- Fixed axle on a rover's side wall, on which one suspension link swings ±45°.
- Datum: the wall's outer face. The wall is 2 mm thick with a 10.2 mm hole; an M5 thread lies behind it on the same axis.
- The link's middle is 14 mm out. It measures 14 mm over the flanges of its two 10 mm plain bushes; the flanges are 18 mm across.
- The link needs 0.2 mm of float on each side.
- A washer, 15 mm across, retains the link.
- Worst load, from a wheel hitting a kerb: 543 N across the axle at the link's middle, plus a tilting moment of 3.6 N m in the same plane.
- Rain and road dirt; no regreasing.
- 80 a year.

Wet plain bushes need a smooth shaft that does not rust, so the stub is turned from 303 stainless and passivated.

A 1.8 mm spigot centres it in the wall. A collar, 17 mm across and 6.8 long, then sets the link's distance. The journal is 9.96 mm across and 14.4 long: 14 for the link and 0.4 of float. The washer seats on the stub's end, so tightening the screw never pinches the bushes.

A 5.2 mm bore passes the M5 screw. At the journal's root the moment is 543 × 7.2 mm + 3.6 N m = 7.5 N m; on the hollow section of 90 mm³ that gives about 84 MPa. At the wall it is 11.2 N m, and the screw must clamp with about 3.9 kN to keep the collar seated all round.

The model, in build123d:

```python
"""Pivot stub."""

from build123d import *

LEAD_IN = 0.3
BUSH_PLAY = 0.04
BODY_X = 135
TAIL_Y = 302
SKIN_T = 2
LINK_W = 12
LINK_FLOAT = 0.2
LEG_X = 149
LINK_BUSH = (10, 12, 7, 18, 1)
STUB_COLLAR_D, STUB_COLLAR_L = 17, LEG_X - LINK_W / 2 - LINK_BUSH[4] - LINK_FLOAT - BODY_X
STUB_JOURNAL_L = LINK_W + 2 * (LINK_BUSH[4] + LINK_FLOAT)


def at(point, way=(0, 0, 1), across=None):
    """A place whose z axis points along way."""
    return Location(Plane(origin=point, x_dir=across, z_dir=way))


def outline(points, plane=Plane.XY):
    """A closed outline; a third number rounds that corner."""
    with BuildSketch(plane) as sketch:
        Polygon(*[p[:2] for p in points], align=None)
        for p in points:
            if len(p) > 2:
                fillet(sketch.vertices().sort_by_distance((p[0], p[1], 0))[0], p[2])
    return sketch.sketch


def holes(points, diameter, way=(0, 0, 1), depth=TAIL_Y):
    with Locations(*[at(p, way) for p in points]):
        Hole(diameter / 2, depth)


def turned(points, mode=Mode.ADD):
    revolve(outline(points, Plane.XZ), Axis.Z, mode=mode)


STUB_R, STUB_L = (LINK_BUSH[0] - BUSH_PLAY) / 2, STUB_COLLAR_L + STUB_JOURNAL_L
STUB_OUTSIDE = [(STUB_R - LEAD_IN, 0.2 - SKIN_T), (STUB_R, 0.5 - SKIN_T), (STUB_R, 0), (STUB_COLLAR_D / 2, 0), (STUB_COLLAR_D / 2, STUB_COLLAR_L),
                (STUB_R + 0.4, STUB_COLLAR_L), (STUB_R, STUB_COLLAR_L + 0.4), (STUB_R, STUB_L - LEAD_IN), (STUB_R - LEAD_IN, STUB_L)]
STUB_BORE = 5.2

with BuildPart() as part:
    turned([(0, STUB_OUTSIDE[0][1]), *STUB_OUTSIDE, (0, STUB_OUTSIDE[-1][1])])
    holes([(0, 0)], STUB_BORE)

result = part.part
```
